- The sliding contact of a wiper's park switch.
- It sits in the toe of a phosphor bronze spring, 0.4 mm thick and 4 mm wide, with a 1.3 mm hole.
- The spring's underside runs 1 mm above a turning wheel's face. That face is brass with flush plastic areas, and gaps of 0.15 mm between them.
- Track radius: up to 21 mm, at up to 65 turns a minute.
- Current: up to 5 A in running, switched once at each park.
- Above the spring, 1 mm is free.
- Light grease, up to 80 C.
- Three in each gearbox, so 600,000 a year.

The part has to fill 1 mm between spring and wheel, conduct well and stay put. A solid copper rivet does all three and is cold headed from wire with no waste.

The head is 2.8 mm across and 1 mm high, inside the spring's 4 mm width. Its running face is a flat of about 0.9 mm with a shallow cone round it, 0.33 mm high. The cone lets it ride over the gaps between brass and plastic, where a square edge could catch.

The tail passes through the 1.3 mm hole and is upset to fill it, with a closing head 2 mm across and 0.4 high. This stays well within the free millimetre above the spring. Copper is soft enough to rivet without bending the thin strip.

The model, in FreeCAD:

```python
"""Contact rivet."""

import math
import FreeCAD as App
import Part
from FreeCAD import Vector

RIVET_PLAY = 0.2
PEEN_D = 12.5
PEEN_H = 1.6
FINGER_T = 0.4
CONTACT_D, CONTACT_H, CONTACT_HOLE, CONTACT_PEEN = 2.8, 1, 1.3, (2, 0.4)


def rivet_tail(hole, shoulder, grip, peened, head=PEEN_D, height=PEEN_H, play=RIVET_PLAY):
    """Profile points from a shoulder through a plate `grip` thick (downward if negative): upset into the hole and over it, or as headed."""
    face, end = shoulder + grip, shoulder + grip + math.copysign(height, grip)
    if peened:
        return [(hole / 2, shoulder), (hole / 2, face), (head / 2, face), (head / 2, end), (0, end)]
    d = hole - play
    end = shoulder + (hole ** 2 * grip + head ** 2 * (end - face)) / d ** 2
    return [(d / 2, shoulder), (d / 2, end), (0, end)]


def contact_profile(peened=True):
    r = CONTACT_D / 2
    return [(0, 0), (r / 3, 0), (r, CONTACT_H / 3), (r, CONTACT_H), *rivet_tail(CONTACT_HOLE, CONTACT_H, FINGER_T, peened, *CONTACT_PEEN, play=0.1)]


peened = True

points = [Vector(x, 0, z) for x, z in contact_profile(peened)]
profile = Part.Face(Part.makePolygon(points + points[:1]))
rivet = profile.revolve(Vector(0, 0, 0), Vector(0, 0, 1), 360)

result = rivet
Part.show(result)
```
